Just behind the nose of a drone, a cross frame keeps the fuselage in shape where a 1.4 kg camera head hangs ahead of it, under shocks of 10 g. Measured from the head's roll axis, the fuselage there is 115 mm wide outside, reaches 57 down and 55 up, and has a 0.8 mm skin to which the frame is glued, except across a loose belly door 64 mm wide and where the skin opens into the wing on each side, from about 18 to 42 above the axis; an equipment tray's tab, 30 x 2 mm, enters it 19 below the axis, a steel block is glued to its front face over 10 x 6 mm, centred 41.5 below the axis, and holds a door magnet of 5 N, and the head's cables must pass above the tray. Needed: 100 a year, for damp air and -25 to +40 °C.

A flat frame glued to the skin all round but at the door and the wings is enough here, because the skin carries the load and the frame only has to hold its shape: 1.4 kg at 10 g is 137 N. I use 3 mm birch plywood, laser-cut without tooling, light and easy to glue. Varnish keeps damp out everywhere but on the glued faces.

The outline follows the inside of the skin with 0.15 mm for glue, except above the wings: there the upper skin already widens towards the wing, and the gap grows from 0.15 mm at the crown to about 1 mm just above the wing. That stretch must be filled with thickened epoxy. A window of 84 x 50 mm with 20 mm corners, centred 16 mm above the axis, passes the cables and leaves at least 10 mm of rim beside and above it.

The tray's tab goes through a slot of 30.2 x 2.2 mm. About 9 mm of wood stays between slot and window, so the tray's weight has something to bear on. Two 16 mm holes lie low down, 19 mm either side of the middle; the wood between them is left whole for the magnet's steel block.

CAD program (CadQuery, mm):

```python
"""Front bulkhead."""

import math
import cadquery as cq

WALL = 0.8
GLUE = 0.15  # bond line
POD = [  # y, half width, half width of the shoulder that fairs into the wing, bottom, top, widest line, fullness above and below
    (230, 57.5, 57.5, -57, 56, 30, 2, 2.5),
    (256, 57.5, 57.5, -57, 55.5, 29, 2, 2.5),
    (350, 57.5, 96, -57, 55, 22, 2, 2.4),
    (450, 57, 100, -57, 55, 16, 2, 2.3),
    (550, 57, 68, -56, 59.5, 11, 2.1, 2.2),
    (660, 56.5, 56.5, -52.5, 63.5, 6, 2.2, 2.1),
    (790, 52, 52, -44.5, 63.5, -1, 2.1, 2.1),
    (880, 45, 45, -37, 56, -6, 2.1, 2),
    (915, 40.5, 40.5, -31.5, 51, -6, 2.1, 2),
    (955, 32.5, 32.5, -25, 40, 3, 2, 2),
    (985, 28, 28, -21, 35, 7, 2, 2),
    (1060, 23.5, 23.5, -16.5, 30.5, 7, 2, 2),
]
PLY = 3
BULKHEAD_Y = (267.5, 447.5, 504.5, 801.5)
TRAY_Z = -19
TRAY_T = 2
TAB_W = 30


def eased(rows, at):
    """A row between the given ones, on curves that never overshoot them."""
    rates = [[(v - u) / (b[0] - a[0]) for u, v in zip(a, b)] for a, b in zip(rows, rows[1:])]
    slopes = [rates[0], *([2 * p * q / (p + q) if p * q > 0 else 0 for p, q in zip(a, b)] for a, b in zip(rates, rates[1:])), rates[-1]]
    k = min(max(sum(row[0] <= at for row in rows) - 1, 0), len(rows) - 2)
    h = rows[k + 1][0] - rows[k][0]
    t = (at - rows[k][0]) / h
    return [(1 + 2 * t) * (1 - t) ** 2 * a + t * (1 - t) ** 2 * h * p + t * t * (3 - 2 * t) * b + t * t * (t - 1) * h * q for a, b, p, q in zip(rows[k], rows[k + 1], slopes[k], slopes[k + 1])]


def pod_point(y, angle, inset=0):
    """A point round the fuselage."""

    def at(y, angle):
        _, half, _, bottom, top, mid, upper, lower = eased(POD, y)
        c, s = math.cos(math.radians(angle)), math.sin(math.radians(angle))
        high, n = (top - mid, upper) if s > 0 else (bottom - mid, lower)
        r = (abs(c) ** n + abs(s) ** n) ** (-1 / n)
        return cq.Vector(half * r * c, y, mid + high * r * abs(s))

    normal = (at(y + 0.5, angle) - at(y - 0.5, angle)).cross(at(y, angle + 0.5) - at(y, angle - 0.5)).normalized()
    across = cq.Vector(normal.x, 0, normal.z)
    return at(y, angle) - across * (inset / across.Length**2)


HOOP = range(-90, 270, 15)


def pod_hoop(y, inset=0):
    points = [pod_point(y, angle, inset) for angle in HOOP]
    return cq.Edge.makeSpline(points, periodic=True, parameters=list(range(len(points) + 1)))


def bulkhead_outline(y):
    """The fuselage's inside at the narrower face of a bulkhead."""
    rim = pod_hoop(y + PLY / 2, WALL + GLUE)
    points = [(p.x, p.z) for p in (rim.positionAt(k / 36) for k in range(36))]
    outline = cq.Workplane("XY", origin=(0, 0, -PLY / 2)).moveTo(*points[0])
    for k in range(0, 36, 2):
        outline = outline.threePointArc(points[k + 1], points[(k + 2) % 36])
    return outline.close()


window = cq.Workplane("XY").box(84, 50, 2 * PLY).edges("|Z").fillet(20).translate((0, 16, 0))

result = (
    bulkhead_outline(BULKHEAD_Y[0])
    .pushPoints([(19, -35), (-19, -35)])
    .circle(8)
    .pushPoints([(0, TRAY_Z)])
    .rect(TAB_W + 0.2, TRAY_T + 0.2)
    .extrude(PLY)
    .cut(window)
)
```
